- Lifts one corner of a small quadcopter, turning anticlockwise seen from above. A clockwise kind sits on the other two corners, and pupils must be able to tell them apart: the arms for this one carry two dots.
- Datum: rotor axis, at the shoulder of the driving adapter, z up.
- Adapter: a stub 4.8 mm across with two flats 3.6 mm apart, both measured at its top, z 9.2; it widens 0.6° a side downward. A 1.4 x 5 mm screw with a 2.7 mm head enters its top.
- Above the body: a motor tower reaches z 6.2, out to a radius of 21 mm.
- Guard: its ring lies at z 13.2, and collars on it come in to a radius of 71 mm.
- Duty: 0.35 N at 4,100 rpm in hover; 0.65 N, 8 mN m and 5,650 rpm at most.
- It strikes things often, at 0 to 35 °C.
- 100,000 a year.

Frequent strikes call for blades that bend rather than snap, so this is a PP moulding, in an impact copolymer, since plain homopolymer turns brittle near 0 °C. A large disc makes lift cheaply. At 133 mm across, the tips pass the guard's collars with 4.5 mm to spare.

The chord falls from 25 mm near the root to 15 mm at the tip, and the blade angle from about 24° to 15°, because the tip moves faster. The leading edge is the high one. Most of the blade is 0.75 to 1 mm thick. At full speed it pulls outward with about 10 N, roughly 1 MPa at its narrow root. Bending counts for more there: the blade's half of the lift, 0.33 N some 42 mm out, makes 14 N mm, and the pull, acting about 2 mm below the root, adds 20 N mm. On a section of 8.3 x 1.4 mm that is some 12 MPa more, so about 13 MPa in all, near half of what the PP yields at.

A sleeve 7.6 mm across and 19.3 mm long lifts the blades over the motor tower. Its bore copies the adapter's flats with 0.1 mm of play a side, so the flats carry the torque. The screw only holds the propeller down, on a 1 mm floor at the bottom of a well 5 mm wide. Two dots under each blade match those on the arm.

CAD program (CadQuery, mm):

```python
"""Propeller B. The brief's datum, the adapter's shoulder, lies at z = 18.3 here."""

import math
import cadquery as cq

WALL = 0.8
DRAFT = 1
FINE_DRAFT = 0.6
PLAY = 0.1
CLEAR_HOLE = 1.6
WELL_FLOOR = 1
DOT = 1.6
DOT_HIGH = 0.4
DOT_PITCH = 2.6
PROP_R, PROP_TOP, PROP_BOTTOM, SLEEVE, PROP_BORE = 66.5, 37.7, 18.4, 7.6, 5
BLADE_Y = (8, -4.5, -17)
BLADE = [
    (-1, (37.1, 36.8, 29), (1.2, 1.8, 1.1)),
    (19, (37.4, 34.7, 26.7), (0.75, 1, 0.95)),
    (43, (37.3, 34.5, 27.1), (0.75, 0.8, 0.9)),
    (67, (37.2, 34.5, 28), (0.75, 0.8, 0.9)),
]
BLADE_PLAN = [(0, -3), (5, -4), (19, -16.4), (PROP_R, -8), (63.5, 6.7), (9, 6.7), (0, 3)]
BLADE_DOT = (13, 3.5, 36.6)  # in the middle of the blade's wall
ADAPTER_SHANK = 4.8
ADAPTER_FLATS = 3.6
ADAPTER_TOP = 27.5


def lean(high, angle):
    return abs(high) * math.tan(math.radians(angle))


def round_post(d, z0, z1, taper=FINE_DRAFT):
    """A round boss or hole of diameter d at z0, narrowing toward z1 by the taper."""
    r0, r1 = d / 2, d / 2 - lean(z1 - z0, taper)
    cone = cq.Solid.makeCone(r0, r1, abs(z1 - z0), cq.Vector(0, 0, z0), cq.Vector(0, 0, z1 - z0))
    # the seam is turned away from the blades
    return cq.Workplane(obj=cone).rotate((0, 0, 0), (0, 0, 1), 90)


def blade_sheet():
    """The cambered, twisting sheet from which a blade is trimmed."""
    sections = []
    for x, tops, thick in BLADE:
        top = list(zip(BLADE_Y, tops))
        under = [(y, z - t) for y, z, t in zip(BLADE_Y, tops, thick)]
        section = (
            cq.Workplane("YZ", origin=(x, 0, 0))
            .spline(top)
            .lineTo(*under[2])
            .spline([under[1], under[0]], includeCurrent=True)
            .close()
        )
        sections.append(section.val())
    return cq.Workplane(obj=cq.Solid.makeLoft(sections))


def adapter_socket():
    """The flatted socket for the adapter's shank, widening toward the bottom."""
    d, flats = ADAPTER_SHANK + 2 * PLAY, ADAPTER_FLATS + 2 * PLAY
    y0 = flats / 2
    y1 = y0 + lean(ADAPTER_TOP - PROP_BOTTOM, FINE_DRAFT)
    between_flats = (
        cq.Workplane("YZ")
        .polyline([(-y1, PROP_BOTTOM), (y1, PROP_BOTTOM), (y0, ADAPTER_TOP), (-y0, ADAPTER_TOP)])
        .close()
        .extrude(d, both=True)
    )
    return round_post(d, ADAPTER_TOP, PROP_BOTTOM, -FINE_DRAFT).intersect(between_flats)


def propeller_with(marks):
    """An anticlockwise propeller, with so many dots under each blade."""
    blade = (
        cq.Workplane("XY", origin=(0, 0, PROP_BOTTOM))
        .polyline(BLADE_PLAN)
        .close()
        .extrude(PROP_TOP)
        .edges("|Z")
        .filter(lambda e: e.Center().x > 15)
        .fillet(1.8)
        .edges("|Z")
        .filter(lambda e: 1 < e.Center().x < 10)
        .fillet(6)
        .intersect(blade_sheet())
    )

    # the raised marks by which a propeller is matched to its arm
    x, y, z = BLADE_DOT
    dot = round_post(DOT, z, z - WALL / 2 - DOT_HIGH - PLAY, 10)
    for k in range(marks):
        blade = blade.union(dot.translate((x + (k - (marks - 1) / 2) * DOT_PITCH, y, 0)))

    clear_hole = (
        cq.Workplane("XY", origin=(0, 0, PROP_BOTTOM))
        .circle(CLEAR_HOLE / 2)
        .extrude(PROP_TOP - PROP_BOTTOM)
    )
    return (
        round_post(SLEEVE, PROP_TOP - 1.5, PROP_BOTTOM)
        .union(round_post(SLEEVE, PROP_TOP - 1.5, PROP_TOP, 10))
        .union(blade)
        .union(blade.rotate((0, 0, 0), (0, 0, 1), 180))
        .cut(adapter_socket())
        .cut(round_post(PROP_BORE, PROP_TOP, ADAPTER_TOP + WELL_FLOOR, DRAFT))
        .cut(clear_hole)
    )


def make_propeller_b():
    """Turns anticlockwise, seen from above."""
    return propeller_with(2)


result = make_propeller_b()
```
